Please design the driven gear of the first, fastest stage in a small crawler's reducer: 6,000 rpm in, about 1,760 out.

Its mate is the motor's pinion: 17 teeth, normal module 0.5, 20° pressure angle, 10° right-hand helix, 7 mm wide, shifted out by 0.15 mm, on centres of 19.04 mm. The gear's own shaft is 8 mm in diameter. Measured from the pinion's mid-plane, the shaft has a shoulder 8.5 mm to the rear and a 2.5 mm cross hole 5.5 mm to the rear. A fixed plate lies 4.5 mm to the front. The nearest fixed pillar leaves a radius of 18 mm free.

The control box limits the motor to 2 of its 4.2 A, so this gear carries at most 0.11 × 2 / 4.2 × 58 / 17 = 0.18 N m, in both directions. It runs in stiff grease inside a closed housing. Build rate is 300 a year.

For 1,760 rpm and the given centres the gear needs 58 teeth, with a left-hand helix of 10° to suit the pinion. It is shifted in by 0.15 mm, as much as the pinion is shifted out, which keeps the centres at 19.04 mm. The outside diameter is 30.1 mm, so the pillar is cleared by 2.9 mm.

The tooth force is small: 0.052 N m / 0.0043 m = 12 N. The teeth are 5 mm wide against the pinion's 7, so 1 mm of error along the shaft either way costs no contact. It also leaves 2 mm to the plate in front.

A hub of 14 mm, 6 mm long, reaches back to the shaft's shoulder, and a 2.5 mm spring pin through it carries the torque.

The gear is turned from 42CrMo4 and hobbed on its bore, so that the teeth run true to it. Nitriding hardens the flanks against wear. The bore is ground afterwards, because the treatment changes its size slightly.

The part in CadQuery (millimetres):

```python
"""First gear."""

from math import acos, atan, cos, degrees, pi, radians, sin, tan
import cadquery as cq

FINE = 0.5
HELIX, PRESSURE_ANGLE, SHIFT, BACKLASH = 10, 20, 0.3, 0.05
FIRST_GEAR = 58
FINE_FACE = 5
GEAR_HUB = 6
GEAR_HUB_D = 14
GEAR_SEAT_D = 8
PIN_D = 2.5


def tip_circle(module, count, shift, helix=0):
    return module * (count / cos(radians(helix)) + 2 + 2 * shift)


def gear_outline(plane, module, count, shift=0.0, helix=0.0, backlash=BACKLASH):
    """Involute teeth, 2.25 modules deep, one of them on +X."""
    alpha = atan(tan(radians(PRESSURE_ANGLE)) / cos(radians(helix)))
    pitch = module * count / 2 / cos(radians(helix))
    base, tip, root = pitch * cos(alpha), tip_circle(module, count, shift, helix) / 2, pitch - module * (1.25 - shift)
    half = pi / 2 / count + (shift * module * tan(alpha) - backlash / 2) / pitch + tan(alpha) - alpha
    middle = root + (tip - root) * 0.4

    def point(r, tooth, side):
        roll = acos(min(base / r, 1))
        angle = 2 * pi * tooth / count + side * (half - tan(roll) + roll)
        return r * cos(angle), r * sin(angle)

    outline = plane.moveTo(*point(root, 0, -1))
    for k in range(count):
        if k > 0:
            outline = outline.lineTo(*point(root, k, -1))
        outline = (
            outline
            .threePointArc(point(middle, k, -1), point(tip, k, -1))
            .lineTo(*point(tip, k, 1))
            .threePointArc(point(middle, k, 1), point(root, k, 1))
        )
    return outline.close()


def helical_teeth(module, count, shift, helix, face):
    """Teeth centred on z = 0; a positive helix is right-handed."""
    twist = degrees(2 * face * sin(radians(helix)) / (module * count))
    plane = cq.Workplane("XY", origin=(0, 0, -face / 2)).transformed(rotate=(0, 0, -twist / 2))
    return gear_outline(plane, module, count, shift, helix).twistExtrude(face, twist)


def hub(face, d, fillet=0.8):
    """Turned hub with a fillet where it meets the gear."""
    return (
        cq.Workplane("XZ")
        .lineTo(d / 2 + 2, 0)
        .lineTo(d / 2 + 2, face / 2)
        .lineTo(d / 2 + fillet, face / 2)
        .tangentArcPoint((d / 2, face / 2 + fillet), relative=False)
        .lineTo(d / 2, face / 2 + GEAR_HUB)
        .lineTo(0, face / 2 + GEAR_HUB)
        .close()
        .revolve(360, (0, 0, 0), (0, 1, 0))
    )


pin_hole = (
    cq.Workplane("YZ")
    .center(0, (FINE_FACE + GEAR_HUB) / 2)
    .circle(PIN_D / 2)
    .extrude(20, both=True)
)

result = (
    helical_teeth(FINE, FIRST_GEAR, -SHIFT, -HELIX, FINE_FACE)
    .union(hub(FINE_FACE, GEAR_HUB_D))
    .faces(">Z")
    .workplane(origin=(0, 0, 0))
    .hole(GEAR_SEAT_D)
    .cut(pin_hole)
)
```
